- A coloured cover disc on the outer face of a pool robot's wheel. It carries no load but must not come off in the pool or in a parcel.
- Datum: the wheel's outer face, on its axis.
- The recess for it has a radius of 35.2 mm and is 2 mm deep.
- A five-armed star of the wheel comes up through it: flat tips 11.5 mm wide at a radius of 30 mm, inner corners at 18 mm, all corners rounded by 2.4 mm. Its top slopes from 1.4 mm above the wheel's outer face in the middle to 1 mm below it at the tips.
- Five 3.2 mm holes lie midway between the arms, on a radius of 27 mm. They run from the recess's floor through 2.9 mm of plastic, with free room behind.
- The wheel is PP, which glue hardly holds.
- Chlorinated water, sun, sand.
- 100,000 a year (two per robot).

Glue is out on PP, and screws would show and add work, so the disc carries its own fasteners. Five 3 mm studs pass through the wheel's holes and are heat-staked behind. They are moulded straight and 7.4 mm long; the 4.5 mm that stand out behind the plastic are melted down into the heads. The heads are 5.8 mm across and 1.5 mm high, too wide for the 3.2 mm holes.

ABS takes colour well and forms a clean head under a hot tool, but in the sun plain ABS fades and turns brittle. So the trim is moulded in ASA, which stakes as well and withstands sunlight. The disc is a flat moulding with the studs on its back, so the tool needs no slide.

Its radius is 35 mm, 0.2 mm inside the recess. The star window is about 0.25 mm larger than the star all round, which lets the trim drop in without sorting parts. It is 2.1 mm thick and fills the recess, so its rim stands only 0.1 mm proud. Round the star's tips, which lie lower, a step of 1.1 mm is left.

The part in build123d (millimetres):

```python
"""Wheel trim, drawn as fitted, with its five studs heat-staked behind the wheel's web. For the part as moulded, set staked to False."""

from math import radians, tan
from build123d import *

DRAFT = 1
CUT = Mode.SUBTRACT
TRIM_R = 35
TRIM_T = 2
STAR_TIP = 30
STAR_TIP_W = 11.5
STAR_ROOT = 18
TRIM_PIN_R, TRIM_PIN_D, TRIM_PIN_L, STAKE_D, STAKE_H = 27, 3, 2.9, 5.8, 1.5


def slope(angle):
    return tan(radians(angle))


def peg(d, z0, z1, draft=DRAFT):
    """A round boss or hole, d across at z0, that narrows toward z1 (or widens, with a negative draft)."""
    far = d - 2 * abs(z1 - z0) * slope(draft)
    base = Plane((0, 0, z0), x_dir=(1, 0, 0), z_dir=(0, 0, z1 - z0))
    return Solid.make_cone(d / 2, far / 2, abs(z1 - z0), base) if draft else Solid.make_cylinder(d / 2, abs(z1 - z0), base)


def star(grow):
    with BuildSketch() as shape:
        arm = [Vector(STAR_ROOT + grow, 0).rotate(Axis.Z, -36), Vector(STAR_TIP + grow, -STAR_TIP_W / 2 - grow), Vector(STAR_TIP + grow, STAR_TIP_W / 2 + grow)]
        Polygon(*[p.rotate(Axis.Z, 180 + 72 * k) for k in range(5) for p in arm], align=None)
        fillet(shape.vertices(), 2.4)
    return shape.sketch


staked = True

back = -TRIM_T - TRIM_PIN_L
stud = [peg(TRIM_PIN_D, -TRIM_T, back, 0.6), peg(STAKE_D, back, back - STAKE_H, 30)] if staked else [peg(TRIM_PIN_D, -TRIM_T, back - 1.5 * TRIM_PIN_D, 0.6)]
with BuildPart() as trim:
    with BuildSketch(Plane.XY.offset(-TRIM_T)):
        Circle(TRIM_R)
        add(star(0.25), mode=CUT)
    extrude(amount=TRIM_T + 0.1)
    with PolarLocations(TRIM_PIN_R, 5):
        add(stud)

result = trim.part
```
